One upright plate, 60 a year, holds a truck's electronics. Places are (y from the middle, z from the floor). Countersunk M5 screws fix it to two towers at (±61, 290 and 480). Units have M4 ears 6 beyond each end: six, 96 high, at y -168, -206, -244 and z 498, 366; others at (174, 490) 110 high, (182, 356) 80, (234, 348) 56, (135, 235) 30, (176 and 232, 250) 44. A board needs M3 at ±45, ±31 about (-204, 252). Cable rails need M4 at (±138, 350 and 450), a battery strap at (±25, 546), pulling up to 113 N. The battery slides against the plate's middle. Walls stand at y ±269, brackets above z 570, and a bridge fills y ±115 below z 261. Inside the right wall (+y) a control panel reaches in to y 265, from z 377 to 537. The stop button's contacts hang to z 559 just ahead of the plate's middle. Cables must pass through beside the battery.

All units weigh only about 3.5 kg, so threads decide the thickness more than strength does. In 5 mm S235 an M4 screw gets seven turns, and every unit can be fitted from the front without nuts behind. The plate is laser-cut, then drilled and tapped, and zinc plated.

It is 528 wide and runs from z 208 to 562, which leaves 5 mm to each wall, but only 1 mm to the control panel on the right. A notch of 232 mm in the lower edge lets it straddle the bridge, so that the low units find room on both sides.

The tower screws are countersunk because the battery slides against that face. Six slots, 70 x 26, stand at y ±134 in the strips between battery and units. They are spaced so that the cable rails' screws fall between them. Cables can so reach the back near the unit they serve. The top edge is 6 lower in the middle, which keeps it 3 below the stop button's contacts.

CAD program (build123d, mm):

```python
"""Electronics plate, drawn lying: x is the brief's y, y is its z, and the face toward the battery is on z = 0."""

import functools
import math
from build123d import *

FORK_WIDE = 163
FORK_GAP = 189
FORK_Y = (FORK_GAP + FORK_WIDE) / 2  # the middle of each of the truck's legs, whose inner plates carry the bridge
SIDES = (-1, 1)
BRIDGE_LOW = 249
BRIDGE_T = 12
BRIDGE_TOP = BRIDGE_LOW + BRIDGE_T
TOWER_Y = 56
TOWER_T = 10
TOWER_FRONT_HOLES = (290, 480)
LEG_HALF = 69
BAR_T = 8
LEG_IN = FORK_Y - LEG_HALF
RACK_T, RACK_HALF, RACK_LOW, RACK_TOP = 5, 264, 208, 562
RACK_WAY, RACK_WAYS = (70, 26), [(s * 134, z) for s in SIDES for z in (300, 400, 500)]
STRAP_HOLES = (-25, 25)
STRAP_SCREW_Z = (BRIDGE_LOW + BRIDGE_T / 2, 546)
EAR_REACH = 6
RAIL_Z = 400
RAIL_HOLES = [(138, s * 50) for s in SIDES]
BIG_DRIVE, BIG_DRIVES_AT = (36, 96, 62), [(-168, 498), (-206, 498)]
SMALL_DRIVE, SMALL_DRIVES_AT = (30, 96, 52), [(-244, 498), (-168, 366), (-206, 366)]
CONVERTER, CONVERTER_AT = (32, 96, 52), (-244, 366)
COMPUTER, COMPUTER_AT = (46, 110, 72), (174, 490)
SAFETY, SAFETY_AT = (68, 80, 66), (182, 356)
FUSE, FUSE_AT = (24, 56, 30), (234, 348)
BRANCH_FUSE, BRANCH_FUSE_AT = (30, 30, 30), (135, 235)
CONTACTOR, CONTACTORS_AT = (44, 44, 58), [(176, 250), (232, 250)]
BOARD_AT = (-204, 252)
BOARD_HOLES = [(s * 45, t * 31) for s in SIDES for t in SIDES]
CLEAR = {3: 3.4, 4: 4.5, 5: 5.5, 6: 6.6, 8: 9}
SUNK_HEAD = 2.24
DOWN = (0, 0, -1)


def moved(points, dx, dy):
    return [(x + dx, y + dy) for x, y in points]


def about_y(half):
    return half + [(-p[0], *p[1:]) for p in reversed(half)]


def seat(at, way):
    """The place of a screw or hole: z points out of the work."""
    return Location(Plane(at, z_dir=way))


def polygon(points):
    """A face through the points; a third number rounds that corner."""
    turn = sum(a[0] * b[1] - a[1] * b[0] for a, b in zip(points, points[1:] + points[:1]))
    with BuildSketch() as face:
        Polygon(*[p[:2] for p in (points if turn > 0 else points[::-1])], align=None)
        for p in points:
            if len(p) > 2:
                fillet(face.vertices().sort_by_distance((p[0], p[1], 0))[0], p[2])
    return face.sketch


def holes(points, d):
    with Locations(*points):
        Circle(d / 2, mode=Mode.SUBTRACT)


def chamfered(profile):
    """A turned profile of (radius, z), in which a third number chamfers that corner."""
    points = []
    for before, p, after in zip(profile[-1:] + profile[:-1], profile, profile[1:] + profile[:1]):
        for q in (before, after) if len(p) > 2 else ():
            share = p[2] / math.dist(p[:2], q[:2])
            points.append((p[0] + (q[0] - p[0]) * share, p[1] + (q[1] - p[1]) * share))
        points += [p] if len(p) == 2 else []
    return points


def turned(profile, mode=Mode.ADD):
    """Revolves a profile about z."""
    with BuildSketch(Plane.XZ) as section:
        add(polygon(chamfered(profile)))
    revolve(section.sketch, Axis.Z, mode=mode)


@functools.cache
def cutter(profile):
    with BuildPart() as tool:
        turned(list(profile))
    return tool.part


def countersunk(places, size, through):
    top, r = round(SUNK_HEAD * size + 0.04, 1) / 2, CLEAR[size] / 2
    tool = cutter(((0, 0), (top, 0), (r, r - top), (r, -through), (0, -through)))
    with Locations(*places):
        add(tool, mode=Mode.SUBTRACT)


def beneath(points, z=0):
    return [seat((x, y, z), DOWN) for x, y in points]


UNITS = [(BIG_DRIVE, BIG_DRIVES_AT), (SMALL_DRIVE, SMALL_DRIVES_AT), (CONVERTER, [CONVERTER_AT]), (COMPUTER, [COMPUTER_AT]), (SAFETY, [SAFETY_AT]), (FUSE, [FUSE_AT]),
         (BRANCH_FUSE, [BRANCH_FUSE_AT]), (CONTACTOR, CONTACTORS_AT)]
UNIT_HOLES = [(y, z + s * (size[1] / 2 + EAR_REACH)) for size, places in UNITS for y, z in places for s in SIDES]
RACK_HOLES = [(s * (TOWER_Y + TOWER_T / 2), z) for s in SIDES for z in TOWER_FRONT_HOLES]
RAIL_SCREWS = [(s * y, RAIL_Z + z) for s in SIDES for y, z in RAIL_HOLES]

gap = LEG_IN + BAR_T + 1
with BuildPart() as plate:
    with BuildSketch():
        add(polygon(about_y([(gap, BRIDGE_TOP + 1), (gap, RACK_LOW, 5), (RACK_HALF, RACK_LOW, 5), (RACK_HALF, RACK_TOP, 5), (gap - 20, RACK_TOP, 5), (gap - 26, RACK_TOP - 6)])))
        with Locations(*RACK_WAYS):
            SlotOverall(*RACK_WAY, rotation=90, mode=Mode.SUBTRACT)
        holes(UNIT_HOLES + RAIL_SCREWS, 4)
        holes(moved(BOARD_HOLES, *BOARD_AT), 3)
        holes([(y, STRAP_SCREW_Z[1]) for y in STRAP_HOLES], 4)
    extrude(amount=RACK_T)
    countersunk(beneath(RACK_HOLES), 5, RACK_T)

result = plate.part
```
